- The sloping cover of a small electronics hood on a rover; it is taken off to reach the wiring.
- It falls at 41° from the edge of a flat top cover to a vertical front panel, 3 mm thick. Measured along its underside, ridge to the front panel's inner face is 91.4 mm.
- Two side panels carry it. Their outer faces are 232 mm apart.
- M3 threads can be provided under it: in 12 mm blocks against the inside of each 3 mm side panel, and in a bent bracket at the middle of its upper and lower edge.
- Sand falls on it. A 2.4 GHz radio works nearby.
- One is needed a year.

Sand must run off and not in, so the cover lies over the side panels and the front panel. It is 232 mm wide, flush with the side panels' outer faces. I make it 94.4 mm long, 3 mm more than the distance to the front panel. Its lower edge then rests on top of that panel and closes the joint along the front. Behind that edge lies a wedge, 2 mm high and 2.3 mm deep, whose open ends would let sand in from the sides. A piece of 12 mm plastic tape therefore covers each end, on the flush outer faces.

At the ridge its square edge touches the flat cover's along one line. A bevel would close the small groove above that line, but would need a second operation. The two edges alone don't keep sand out here: the groove, 2.1 mm wide at its top, catches it, and 0.2 mm of play in the screw holes can open the line below. A strip of the same tape therefore runs along the whole ridge, over the groove and between the screw heads, with about 5 mm of its width on each cover, and is folded down 10 mm over the groove's two ends. All tape is peeled off before the cover is lifted, and renewed afterwards.

The material is 3 mm black acrylic, laser-cut: it lets the radio through, and a flat rectangle needs no bending.

Six M3 screws hold it. Two on each side go into the blocks, 9 mm from the edge. One in the middle of the upper edge and one in the middle of the lower stop the 232 mm span from gaping. All six are undone from outside.

The model, in CadQuery:

```python
"""Hood slope."""

import math
import cadquery as cq

BOTH = (1, -1)
ACRYLIC = 3  # box panels
CLEAR = {2: 2.2, 3: 3.4, 4: 4.5, 5: 5.5}  # clearance holes
HOOD_X, HOOD_FRONT, HOOD_RIDGE, HOOD_SLOPE = 116, -4, -76, 41
HOOD_RUN = HOOD_FRONT - ACRYLIC - HOOD_RIDGE
SLOPE_L = HOOD_RUN / math.cos(math.radians(HOOD_SLOPE))
BLOCK = 12
BLOCK_STAGGER = 4
KNEE_HOLE = 9
INSET = ACRYLIC + BLOCK / 2  # from a panel's outside to the middle of its blocks
HOOD_LINE = HOOD_X - INSET

# y runs downhill from the ridge
block_screws = [(side * HOOD_LINE, y) for side in BOTH for y in (26 - BLOCK_STAGGER, 70 + BLOCK_STAGGER)]
knee_screws = [(0, KNEE_HOLE), (0, SLOPE_L - KNEE_HOLE)]

# Once it is screwed on, 12 mm tape closes the ridge, and both ends of the joint at its lower edge
result = (
    cq.Workplane("XY")
    .box(2 * HOOD_X, SLOPE_L + ACRYLIC, ACRYLIC, centered=(True, False, False))
    .faces(">Z")
    .workplane(origin=(0, 0, 0))
    .pushPoints(block_screws + knee_screws)
    .hole(CLEAR[3])
)
```
